Several gears and one bearing in a robot arm sit on shaft ends with a light press fit. An M8 x 16 socket screw in each shaft's centre keeps them from creeping off. This part goes under the screw's head.

- Shafts: 28 mm with an 8 mm key, whose groove in the gear reaches 17.3 mm from the centre; one axle of 25 mm.
- On three shafts it lies in a round recess 36 mm wide, level with the shaft's end.
- On the axle it bears on a bearing's inner ring, inside a turning retaining ring of 45.5 mm bore.
- The thread in the shaft is 16 mm deep.
- The gears are spur gears and give no end thrust.
- It runs in oil mist.
- One size for all places: 2,000 a year.

A flat disc is enough, as spur gears don't push along the shaft. The outside is 35 mm. That leaves 0.5 mm all round in the 36 mm recess and reaches 0.2 mm past the floor of the key's groove, so the key can't walk out either. On the axle the same disc stays more than 5 mm clear of the turning retaining ring.

The hole is 9 mm, the normal clearance for M8. At 3 mm thick, the washer leaves 13 mm of the screw in the thread, over one and a half diameters.

Mild steel S235 sheet is cut by laser, which needs no tool for a plain ring. Tumbling takes off the burr that would otherwise hold the washer off the gear's face. Blackening is enough in oil.

The model, in FreeCAD:

```python
"""End washer."""

import FreeCAD as App
import Part
from FreeCAD import Vector

CLEAR = {3: 3.4, 4: 4.5, 5: 5.5, 6: 6.6, 8: 9, 10: 11, 12: 13.5, 16: 17.5, 20: 22, 24: 25}
END_WASHER = {"bore": CLEAR[8], "d": 35, "width": 3}

piece = Part.makeCylinder(END_WASHER["d"] / 2, END_WASHER["width"])
bore = Part.makeCylinder(END_WASHER["bore"] / 2, END_WASHER["width"] + 2, Vector(0, 0, -1))

result = piece.cut(bore)
Part.show(result)
```
